A patrol rover's 42 kg battery comes in from below, and this piece carries it and closes the opening in the belly. Take the pack's centre as datum, x across and y lengthwise. The pack is 270 × 530 mm, with four M8 threads in its underside at (±110, ±240). Two cross bars of the frame, 30 mm wide, lie at y = ±300 with their undersides level with the pack's; each has M8 threads at x = -110, 0 and 110.

Allow for 3 g on rough ground, 1.24 kN. Stones and spray hit it from below, and a jack lifts pack and piece together. It may be up to 310 × 650 mm; the 3 mm belly sheet is cut to suit. We need 30 a year.

Pack and cross bars end at one level, so a flat plate does the whole job: four holes hold the pack, six hold the plate to the bars, and nothing needs folding. All are 9 mm for M8, which leaves half a millimetre each way to find the threads from below.

The load passes from the pack's screws to the bars over 60 mm. Half of 1.24 kN on that lever is 37 N m at each end. With 5 mm plate, 296 mm wide less two holes, that is 32 MPa and about 0.2 mm of sag, so it stays in the belly's opening. 5052-H32 stands far more than that and resists road spray; a black powder coat covers it.

At 632 mm the plate reaches just past the bars. Its corners are rounded at 8 mm, so that it finds its way into the opening on the jack. It is cut in one go.

CAD program (FreeCAD, mm):

```python
"""Battery tray."""

import FreeCAD as App
import Part
from FreeCAD import Vector

CLEAR = {3: 3.4, 4: 4.5, 5: 5.5, 6: 6.6, 8: 9}  # ISO 273, medium
BATTERY_SCREWS = (110, 240)
SILL_Y = 300
SILL_BOLT_XS = (-110, 0, 110)
BATTERY_TRAY = (296, 632)
TRAY_T = 5


def holes(shape, d, places):
    """Holes in the piece: through along z."""
    return shape.cut([Part.makeCylinder(d / 2, 400, Vector(x, y, -200)) for x, y in places])


def four(x, y):
    return [(i * x, j * y) for i in (-1, 1) for j in (-1, 1)]


SILL_BOLTS = [(x, s * SILL_Y) for s in (-1, 1) for x in SILL_BOLT_XS]


def make_battery_tray():
    """It closes the belly. With the rover at rest, a jack lowers it straight down. z = 0 is its upper face, which lies against the pack and the cross bars."""
    width, length = BATTERY_TRAY
    tray = Part.makeBox(width, length, TRAY_T, Vector(-width / 2, -length / 2, -TRAY_T))
    corners = [e for e in tray.Edges if e.BoundBox.ZLength > TRAY_T / 2]
    tray = tray.makeFillet(8, corners)
    return holes(tray, CLEAR[8], four(*BATTERY_SCREWS) + SILL_BOLTS)


result = make_battery_tray()
Part.show(result)
```
